A hand plane's cutting depth is set by a wheel that screws along this fixed part. Distances are rearward from the flat face of an iron boss.

- The wheel's bore has 15 mm of 7.14 × 1.058 mm thread. The front end of the bore travels from 0 to 12.2 mm off the boss.
- Clockwise, seen from the rear, must move the wheel rearward.
- The boss can be tapped to suit, with up to 11 mm of thread taken up.
- The wheel is already hanging in its fork when this part is fitted from the rear, so whatever drives it must reach through the wheel's bore.
- The wheel may be jammed against the boss with 0.5 N m, and must not unscrew this part.

8,000 a year.

The direction of feed calls for a left-hand thread. I run that same thread from end to end. When the wheel jams against the boss, it then drags the stud further into its hole instead of out. In the other direction thread-locking compound holds it.

With one diameter throughout, the stud passes through the wheel during assembly, and a screwdriver slot in its rear end drives it home. It is made from cold-heading steel wire, threaded and blackened.

Ten millimetres enter the boss, 1.4 diameters, and 25.5 mm stand out. With the wheel right back, 25.5 − 1 − 12.2 = 12.3 mm of full thread is still engaged, allowing for the 1 mm end chamfer.

The core is about 5.8 mm across, so 0.5 N m twists it to 13 MPa.

The part in CadQuery (millimetres):

```python
"""Depth stud."""

import cadquery as cq

FINE = (7.14, 1.058)
TIP = 0.6
STUD_L = 25.5
STUD_END = 10
DRIVER_SLOT = 1.2, 1.8
STUD = [(FINE[0] / 2 - TIP, -STUD_END), (FINE[0] / 2, TIP - STUD_END), (FINE[0] / 2, STUD_L - 1), (FINE[0] / 2 - 1, STUD_L)]


def turned(profile):
    """A round piece about z, from the (r, z) corners of its outline."""
    return (
        cq.Workplane("XZ")
        .polyline([(0, profile[0][1]), *profile, (0, profile[-1][1])])
        .close()
        .revolve(360, (0, 0), (0, 1))
    )


blank = turned(STUD)

result = (
    blank.faces(">Z")
    .workplane(origin=(0, 0, STUD_L))
    .rect(20, DRIVER_SLOT[0])
    .cutBlind(-DRIVER_SLOT[1])
)
```
